This crosspiece hangs a sonar and a gripper under a small underwater vehicle, between two side plates 220 mm apart. It lives in fresh and salt water and should add no weight there.

Take x from the centreline, port positive, and y from mid-length, aft positive. M5 screws come through both plates at y = -100 and -74. The sonar (1.95 kg) hangs by M6 screws at x = -70 and -14, y = -140 and -72. The gripper's bracket (about 1.5 kg with gripper) takes M6 bolts at (45, -146) and (45, -76). A small foam block hangs from an M6 bolt at (93, -87). Brackets 6.35 mm thick lie on the inner faces of the plates from y = -175 to -115; keep clear of them. Hauling loads go to the stern by another path. Sixty a year.

About 3.5 kg hangs from a 220 mm span, and the piece has to be neutral in water. HDPE sheet of 12.7 mm does both and is routed to its outline.

The middle runs forward to y = -160 to reach the front bolts of sonar and gripper. Toward the plates the beam narrows, with its front edge at y = -114, just behind the brackets. Rounded inner corners avoid sharp notches there.

As a plain beam with all 34 N at mid-span, the moment is 34 x 220 / 4 = 1,870 N mm. Even at the narrowest section, 47 mm beside the foam block's hole, that gives about 1.5 MPa.

Each end has two M5 threads 19 deep, which suits soft plastic. All hanging loads use 6.6 mm through holes, so their M6 screws bear on the top through washers and don't pull on plastic threads.

The model, in build123d:

```python
"""Skid beam."""

from build123d import *

PITCH = {2: 0.4, 3: 0.5, 4: 0.7, 5: 0.8, 6: 1, 8: 1.25}
CLEAR = {2: 2.4, 3: 3.4, 4: 4.5, 5: 5.5, 6: 6.6}
SIDES = (-1, 1)  # starboard, port
SHEET = 12.7
INSIDE = 110
BEAM_SCREWS = (-100, -74)
SKID_FLOAT_T = 34
SKID_FLOAT_BOLT = -87
SONAR_AT = (-42, -165)
SONAR_SCREWS = [(x, y) for x in (-28, 28) for y in (25, 93)]
HANGER_BOLTS = [(45, -146), (45, -76)]


def outline(*corners):
    """A polygon. A third number rounds that corner, or chamfers it if it is negative."""
    with BuildSketch() as sketch:
        Polygon(*[c[:2] for c in corners], align=None)
        for x, y, size in (c for c in corners if len(c) > 2):
            (fillet if size > 0 else chamfer)(sketch.vertices().sort_by_distance((x, y, 0))[0], abs(size))
    return sketch.sketch


def turned(*corners):
    """The half section of a round piece, from corners (diameter, z)."""
    return Plane.XZ * outline(*[(c[0] / 2, *c[1:]) for c in corners])


def frame(origin, z, x):
    return Location(Plane(origin, x_dir=x, z_dir=z))


def tap_drill(d, depth, pitch=None):
    """Size and depth of the hole that is drilled for a blind thread."""
    pitch = pitch or PITCH[d]
    return round(d - pitch + 0.02, 1), depth + 2 * pitch


def tapped(d, depth, pitch=None):
    """The room of a blind tapped hole under z = 0, with its drill's point."""
    core, deep = tap_drill(d, depth, pitch)
    with BuildPart() as hole:
        revolve(turned((0, 1), (d, 1), (d, -depth), (core, -depth), (core, -deep), (0, -deep - 0.3 * core)), Axis.Z)
    return hole.part


SKID_FLOAT_HOLE = (INSIDE - SKID_FLOAT_T / 2, SKID_FLOAT_BOLT)
SONAR_HOLES = [(SONAR_AT[0] + x, SONAR_AT[1] + y) for x, y in SONAR_SCREWS]

with BuildPart() as beam:
    extrude(outline((-INSIDE, -114, 2), (-90, -114, 8), (-90, -160, 12), (60, -160, 12), (60, -114, 8), (INSIDE, -114, 2), (INSIDE, -60, 2), (-INSIDE, -60, 2)), SHEET)
    with Locations(*HANGER_BOLTS, *SONAR_HOLES, SKID_FLOAT_HOLE):
        Hole(CLEAR[6] / 2)
    with Locations(*[frame((s * INSIDE, y, SHEET / 2), (s, 0, 0), (0, 1, 0)) for s in SIDES for y in BEAM_SCREWS]):
        add(tapped(5, 19), mode=Mode.SUBTRACT)

result = beam.part
```
